Design the front half of a toy robot's right forearm. It meets the back half on a plane through the elbow axis; measure from the middle of that axis.

**Elbow.** The upper arm ends in a barrel 20 mm wide and 23 across. It has a 6 mm stub on each side, with a 6 × 1.5 O-ring 13.3 mm from the middle. A fin 4.4 mm thick reaches 15 mm from the axis, pointing down the forearm when the arm is straight. The elbow bends forward 60° and must stop at straight.

**Wrist.** Its centre is 61.7 mm down and 2.2 towards the body, and its axis runs down 18° towards the body. The hand's 14.3 mm neck carries a 12 × 1.5 O-ring, 2.2 mm above that centre. An 18 mm flange starts 4.6 mm above it.

Both joints are posed by hand and must stay put; forearm and hand weigh 57 g, centred 50 mm from the elbow. Design the elbow's stop for 0.15 N m, at which the shoulder's drive slips. Indoors; 100,000 a year.

Splitting the forearm through the elbow axis lets the two halves close over the stubs and the hand's neck, so neither joint needs a fastener of its own. Both seats are then half-round troughs that leave the mould freely. ABS suits it, with 2 mm walls. Left solid, the wristband would be 4 to 5 mm thick, and the blocks that carry the seats 5.1 mm at the elbow and 4.25 mm at the wrist: they would leave sink marks and cool slowly. So the band is cored from inside to 2 mm, and each seat is a 2 mm wall right under its O-ring, which needs an unbroken seat to hold the pose, with 1.2 mm ribs on both sides that carry the rest of the seat. At the elbow this wall also closes the mouth beside the barrel. The ring's groove there is 2.2 mm wide, so that it leaves no thin lips on the wall; the ribs keep the ring in place. At the wrist the band's floor steps up by 1.2 mm to lie under the ring, over a recess that keeps it 2 mm thick.

Holding the pose takes 0.057 × 9.81 × 0.05 = 28 mN m at the elbow. The O-rings supply the friction: their seats leave about 1.26 mm for the 1.5 mm cord. The actual torque has to be tested. The wrist's 14.55 mm bore squeezes its ring about as much, and the flange is trapped above it.

The elbow's mouth is 24.6 mm wide, 2.3 clear of the barrel on each side, and its walls close the shell round it. The ribs at the seats reach in to 0.3 from the barrel and keep it in the middle. The edge of its floor stands 2.2 mm in front of the joint plane, where it meets the fin at straight. At 0.15 N m and about 13 mm, that edge takes some 12 N.

Two bosses take 2.6 mm screws from the back.

The model, in build123d:

```python
"""Right forearm front."""

import math
from bisect import bisect
from collections import namedtuple
from functools import cache
from itertools import accumulate
from build123d import *

WALL, DRAFT, PIN_DRAFT = 2, 1, 0.6
FAR = 45  # further from a parting than any skin
SPIGOT = 1.2  # a screw boss enters its mate by this much
Screw = namedtuple("Screw", "d length head pilot clear boss spigot well tube floor")
BIG = Screw(2.6, 8, 4.9, 2.05, 2.9, 5.8, 4.4, 5.6, 8.6, 1.8)
SMALL = Screw(2.2, 6.5, 4.2, 1.75, 2.5, 5, 3.8, 4.8, 7.6, 1.5)
CORD = 1.5  # of every O-ring
ELBOW_SWING = 60
WRIST, WRIST_TILT = (-2.2, -61.7), 18
ARM_HALF = 10
BARREL = 11.5
FIN = (2.2, 15)
TRUNNION = 6
RING_X = 13.3
FOREARM = tuple((*row, 3.2, 3.2) for row in ((-72, -18, 17, 16), (-50, -18.8, 19.3, 17.3), (-41, -19.2, 20.8, 18), (-28, -21.8, 23.3, 19.5), (-16, -23.4, 24.6, 19.5), (-1.5, -22.3, 23.2, 16.5), (4, -19, 21, 14.5), (9, -15.5, 17, 11), (11.5, -13, 13.5, 7)))
FOREARM_SCREWS, FOREARM_PANEL, ELBOW_MOUTH = [(1, -31), (1, -46)], [(-14, -17), (-9, -51), (12, -55), (17, -17)], 23
WRISTBAND = tuple((*row, 3.2, 3.2) for row in ((0, -18.5, 19, 18), (2.5, -21, 21.3, 19.8), (8, -22.6, 21.3, 20.3), (14, -24.2, 20.7, 20.6), (22, -26, 19.6, 20.8)))
WRISTBAND_EDGE = [(-30, -3), (30, -3), (30, 21), (19, 19.6), (13, 15), (2, 9.8), (-12, 8.5), (-17, 13), (-30, 14)]
WRIST_D = 14.3
WRIST_BEARING = 4.4
CUT = Mode.SUBTRACT


def sin(degrees):
    return math.sin(math.radians(degrees))


def cos(degrees):
    return math.cos(math.radians(degrees))


def tan(degrees):
    return math.tan(math.radians(degrees))


def polar(radius, degrees, centre=(0, 0)):
    return centre[0] + radius * cos(degrees), centre[1] + radius * sin(degrees)


def oblong(x0, x1, y0, y1, radius=0):
    return [(x0, y0, radius), (x1, y0, radius), (x1, y1, radius), (x0, y1, radius)]


def outline(points, z=0, inset=0):
    """A closed wire through corners (x, y) or (x, y, radius), moved inward by inset."""
    turn = math.copysign(1, sum(a[0] * b[1] - a[1] * b[0] for a, b in zip(points, [*points[1:], points[0]])))
    corners = []
    for k, p in enumerate(points):
        here, last, after = (Vector(q[0], q[1], z) for q in (p, points[k - 1], points[(k + 1) % len(points)]))
        come, go = (here - last).normalized(), (after - here).normalized()
        here += Vector(-come.Y - go.Y, come.X + go.X) * (turn * inset / (1 + come.dot(go)))
        if len(p) < 3 or not p[2]:
            corners.append([here])
            continue
        bend = math.acos(come.dot(go))
        radius = max(p[2] - inset * math.copysign(1, turn * come.cross(go).Z), 0.15)
        leg = radius * math.tan(bend / 2)
        corners.append([here - come * leg, here + (go - come).normalized() * (radius / math.cos(bend / 2) - radius), here + go * leg])
    edges = []
    for corner, after in zip(corners, [*corners[1:], corners[0]]):
        edges += [Edge.make_three_point_arc(*corner)] if len(corner) > 1 else []
        edges.append(Edge.make_line(corner[-1], after[0]))
    return Wire(edges)


def stack(points, *levels):
    """A solid through one outline at several levels (z, inset)."""
    return Solid.make_loft([outline(points, z, inset) for z, inset in levels], ruled=True)


def block(points, z0, z1, draft=DRAFT, inset=0):
    """The outline at z0, narrowing by draft on its way to z1."""
    if not draft:
        return Solid.extrude(Face(outline(points, z0, inset)), (0, 0, z1 - z0))
    return stack(points, (z0, inset), (z1, inset + abs(z1 - z0) * tan(draft)))


def post(at, d, z0, z1, draft=-PIN_DRAFT):
    """A round post or core pin: d across at z0, thickening towards z1 unless the draft says otherwise."""
    base = Plane((at[0], at[1], z0), x_dir=(cos(20), sin(20), 0), z_dir=(0, 0, z1 - z0))
    if not draft:
        return Solid.make_cylinder(d / 2, abs(z1 - z0), base)
    return Solid.make_cone(d / 2, d / 2 - abs(z1 - z0) * tan(draft), abs(z1 - z0), base)


def rib(x0, x1, y0, y1, z0, z1):
    """A rib with these sizes at its crest z0, thickening towards its root z1."""
    return block(oblong(x0, x1, y0, y1), z0, z1, -PIN_DRAFT)


def turned(profile, at=(0, 0)):
    """A solid of revolution about z from corners (radius, z)."""
    face = Face(Plane.XZ * outline(profile))
    return Pos(at[0], at[1]) * Rot(0, 0, 20) * Solid.revolve(face, 360, Axis.Z)


def lying(profile, start, way, side):
    """Half a solid of revolution, from corners (radius, distance), whose axis lies in the parting."""
    at = Plane((start[0], start[1], 0), x_dir=(way[0], way[1], 0), z_dir=(0, 0, 1))
    return at * Solid.revolve(Face(outline([(s, r * side) for r, s in profile])), 180, Axis.X)


def rod(d, s0, s1):
    """The profile of a plain cylinder."""
    return [(0, s0), (d / 2, s0), (d / 2, s1), (0, s1)]


def traced(rows, count=240):
    """The rows on smooth curves that never overshoot them, in small steps."""
    steps = [math.hypot(b[0] - a[0], max(abs(b[i] - a[i]) for i in (1, 2))) for a, b in zip(rows, rows[1:])]
    rates = [[(v - u) / h for u, v in zip(a, b)] for a, b, h in zip(rows, rows[1:], steps)]
    slopes = [rates[0], *([2 * p * q / (p + q) if p * q > 0 else 0 for p, q in zip(a, b)] for a, b in zip(rates, rates[1:])), rates[-1]]
    out, k, passed = [], 0, 0
    for i in range(count + 1):
        while k < len(steps) - 1 and i * sum(steps) / count > passed + steps[k]:
            k, passed = k + 1, passed + steps[k]
        h = steps[k]
        t = (i * sum(steps) / count - passed) / h
        out.append([(1 + 2 * t) * (1 - t) ** 2 * a + t * (1 - t) ** 2 * h * p + t * t * (3 - 2 * t) * b + t * t * (t - 1) * h * q for a, b, p, q in zip(rows[k], rows[k + 1], slopes[k], slopes[k + 1])])
    return out


def between(table, column, value):
    k = min(max(bisect([row[column] for row in table], value), 1), len(table) - 1)
    a, b = table[k - 1], table[k]
    t = min(max((value - a[column]) / (b[column] - a[column]), 0), 1)
    return [u + (v - u) * t for u, v in zip(a, b)]


def moved_in(table, wall):
    """The traced rows of the surface that lies one wall further in (or out, if it is negative)."""
    first, last, way, out = table[0][0] + wall, table[-1][0] - wall, math.copysign(1, wall), []
    for k in range(121):
        y = first + (last - first) * (1 - cos(1.5 * k)) / 2
        ball = [(between(table, 0, y + wall * sin(a)), abs(wall) * cos(a)) for a in range(-90, 91, 10) if table[0][0] - 0.01 < y + wall * sin(a) < table[-1][0] + 0.01]
        x0, x1, high = (s * way * min(s * way * row[i] - reach for row, reach in ball) for i, s in ((1, -1), (2, 1), (3, 1)))
        out.append([y, x0, x1, high, *between(table, 0, y)[4:]])
    return out


def arch(y, x0, x1, high, n0, n1, side, sunk, lean, tilt):
    """Half a section at y, from x0 to x1 on the parting. n0, n1: how full its two shoulders are (2 an ellipse, 5 nearly square)."""
    half, fine = (x1 - x0) / 2, []
    lean = min(lean * high, 0.5 * half)
    for k in range(181):
        power = 2 / (n1 if k < 90 else n0)
        rise = sin(k) ** power if 0 < k < 180 else 0
        fine.append(((x0 + x1) / 2 + (half - lean * rise) * math.copysign(abs(cos(k)) ** power, cos(k)), (high + sunk) * rise - sunk))
    fine = [(*p, run) for p, run in zip(fine, accumulate((math.dist(a, b) for a, b in zip(fine, fine[1:])), initial=0))]
    step = fine[-1][2] / 12
    points = [Vector(x, y + tilt * z, side * z) for x, z, _ in (between(fine, 2, k * step) for k in range(13))]
    ways = [Vector(-lean, way * tilt * high, way * side * high).normalized() * step for way in (1, -1)]
    return Wire([Edge.make_spline(points, ways, parameters=list(range(13)), scale=False), Edge.make_line(points[-1], points[0])])


@cache
def shell(rows, side, wall=0, sunk=None, count=22):
    """A smooth half body on one side of z = 0 through rows (y, x0, x1, height, n0, n1), drafted all round.
    With wall: the room inside it, which reaches 0.5 past the parting, or a skin outside it."""
    table = moved_in(traced(rows), wall) if wall else traced(rows)
    runs = accumulate((math.hypot(b[0] - a[0], max(abs(b[i] - a[i]) for i in (1, 2, 3))) for a, b in zip(table, table[1:])), initial=0)
    table = [(*row, run) for row, run in zip(table, runs)]
    picked = [between(table, 6, k * table[-1][6] / (count - 1)) for k in range(count)]
    wires = []
    for k, row in enumerate(picked):
        a, b = picked[max(k - 1, 0)], picked[min(k + 1, count - 1)]
        steep = min(math.hypot(1, max(abs(b[1] - a[1]), abs(b[2] - a[2])) / (b[0] - a[0])), 3)
        tilt = tan(DRAFT) * (1 - 2 * (row[0] - table[0][0]) / (table[-1][0] - table[0][0]))
        wires.append(arch(*row[:6], side, (0.5 if wall > 0 else 0) if sunk is None else sunk, tan(2 * DRAFT) * steep, tilt))
    return Solid.make_loft(wires)


def height(rows, at):
    """How far the skin stands off the parting at its lowest, within 2 of a place."""
    table, heights = traced(rows), []
    for dx, dy in ((2, 0), (-2, 0), (0, 2), (0, -2)):
        _, x0, x1, high, n0, n1 = between(table, 0, at[1] + dy)
        off = (at[0] + dx - (x0 + x1) / 2) / ((x1 - x0) / 2 - tan(2 * DRAFT) * high)
        heights.append(high * max(1 - abs(off) ** (n1 if off > 0 else n0), 0) ** (1 / (n1 if off > 0 else n0)))
    return round(min(heights), 1)


def columns(spots, side, threaded, screw=BIG, gap=0):
    """The bosses of the threaded half, or the tubes of the other; gap leaves room for a tab between them."""
    return [post(at, screw.boss if threaded else screw.tube, side * gap, side * FAR) for at in spots]


def spigots(spots, side, threaded, screw=BIG):
    """The ends of the bosses, which reach past the parting and locate the other half."""
    return [post(at, screw.spigot, -side * SPIGOT, side * 0.5, 0) for at in spots if threaded]


def seat(screw=BIG):
    """Where the screw's head bears, measured into the half with the well."""
    return SPIGOT + 0.1 + screw.floor


def pilot(at, mouth, end, screw=SMALL):
    """The cored hole that a screw cuts its thread in."""
    return post(at, screw.pilot + 0.07, mouth + math.copysign(0.5, mouth - end), end, PIN_DRAFT)


def screw_holes(spots, side, threaded, rows=None, screw=BIG, deep=8):
    """Pilot holes, cored as far as the skin allows, or wells with their floors."""
    if threaded:
        return [pilot(at, -side * SPIGOT, side * (min(height(rows, at) - WALL, 18) if rows else deep), screw) for at in spots]
    floor, recess, mouth = seat(screw), SPIGOT + 0.1, screw.spigot / 2 + 0.1
    profile = [(0, recess - 1.5), (mouth + 0.3, recess - 1.5), (mouth, recess - 0.9), (mouth, recess), (screw.clear / 2, recess), (screw.clear / 2, floor), (screw.well / 2, floor), (screw.well / 2 + (FAR - floor) * tan(PIN_DRAFT), FAR), (0, FAR)]
    return [turned([(r, side * z) for r, z in profile], at) for at in spots]


HAND_AT = Pos(*WRIST) * Rot(0, 0, -WRIST_TILT)


@cache
def forearm_half(side):
    """The front half of the left forearm (1), which takes the threads, or its back half (-1)."""
    front, notch, floor, (fin, reach) = side > 0, ARM_HALF + 0.3, BARREL + 0.5, FIN
    wide, ring_y, seat_ribs = RING_X - WALL / 2, WRIST_BEARING / 2, (-3.6, 0, 3.6)  # half the elbow's mouth, as far as the wall under its O-ring; the wrist's O-ring; the ribs at the elbow's seats
    above = lambda y: HAND_AT * block(oblong(-70, 70, y, 100), -side * 2, side * FAR, DRAFT + 0.2)
    band = lambda wall=0: HAND_AT * (shell(WRISTBAND, side, wall, count=10) & block(WRISTBAND_EDGE, -side, side * FAR, inset=wall))
    mouth = lambda z, grow: Solid.make_loft([outline(oblong(-wide - more - grow, wide + more + grow, -low - 1.2 * grow, 20, 3 + grow), level) for level, more, low in ((z, 0, floor - 0.3), (22, 0.3, ELBOW_MOUTH + 1.5))], ruled=True)
    stop_z, stop_y = polar(reach - 1.4, 270 - ELBOW_SWING - math.degrees(math.asin(fin / (reach - 1.4))))
    with BuildPart() as forearm:
        add([shell(FOREARM, side) & above(1), band()])
        add(shell(FOREARM, side, -0.6) & block(FOREARM_PANEL, side * 8, side * FAR))
        with BuildPart(mode=CUT):
            add([shell(FOREARM, side, WALL) & above(WALL + 0.3), band(WALL), HAND_AT * block(oblong(-7, 7, -1, 1.7), -side, side * 15.5, PIN_DRAFT)])  # the last is a recess under the wrist's seat
            add(columns(FOREARM_SCREWS, side, front) + [rib(s * (notch - 1), s * (RING_X + (WALL / 2 if front else 2.1)), -6, 14, -side, side * FAR) for s in (1, -1)], mode=CUT)
            add(HAND_AT * rib(-9, 9, ring_y - WALL / 2, ring_y + WALL / 2, -side, side * FAR), mode=CUT)  # the wall under the wrist's O-ring, and its ribs
            add([HAND_AT * rib(x - 0.6, x + 0.6, 0, WRIST_BEARING - 0.15, -side, side * FAR) for x in (-7.7, 0, 7.7)], mode=CUT)
            if front:  # the walls of the elbow's mouth; the edge of its floor is one stop, a rib in the back half the other
                add(mouth(fin, 1.7), mode=CUT)
                add([rib(s * RING_X, s * (RING_X + 2.1), y - 0.6, y + 0.6, -1, FAR) for y in seat_ribs for s in (1, -1)], mode=CUT)  # outside the wall under the elbow's O-ring
            else:
                add(rib(-5, 5, stop_y, stop_y + 3.5, stop_z, -FAR), mode=CUT)
        add(spigots(FOREARM_SCREWS, side, front))
        add(screw_holes(FOREARM_SCREWS, side, front, FOREARM), mode=CUT)
        add([mouth(fin - 0.5, 0), block(oblong(-wide + 0.02, wide - 0.02, -floor + 0.5, 19), -1, fin, 0)] if front else block(oblong(-notch - 0.15, notch + 0.15, -8, 20), 1, -floor, PIN_DRAFT), mode=CUT)
        if front:  # ribs inside that wall, which the mouth's steel leaves towards the front
            add([block(oblong(s * notch, s * (wide + 0.5), y - 0.6, y + 0.6), 0, 8, PIN_DRAFT) for y in seat_ribs for s in (1, -1)])
        groove = WALL / 2 + 0.1  # half its width: it leaves no thin lips on the wall
        seats = [(0, 5), (TRUNNION / 2 + 0.12, 5), (TRUNNION / 2 + 0.12, RING_X - groove), (TRUNNION / 2 + CORD - 0.25, RING_X - groove), (TRUNNION / 2 + CORD - 0.25, RING_X + groove), (TRUNNION / 2 + 0.12, RING_X + groove), (TRUNNION / 2 + 0.12, RING_X + 2.6), (0, RING_X + 2.6)]
        add([lying(seats, (0, 0), (s, 0), side) for s in (1, -1)] + [HAND_AT * lying(rod(WRIST_D + 0.25, -2, WRIST_BEARING + 1), (0, 0), (0, 1), side)], mode=CUT)
    return forearm.part


shape = forearm_half(1)
plane = Plane.YZ

with BuildPart() as part:
    add(shape.mirror(plane))

result = part.part
```
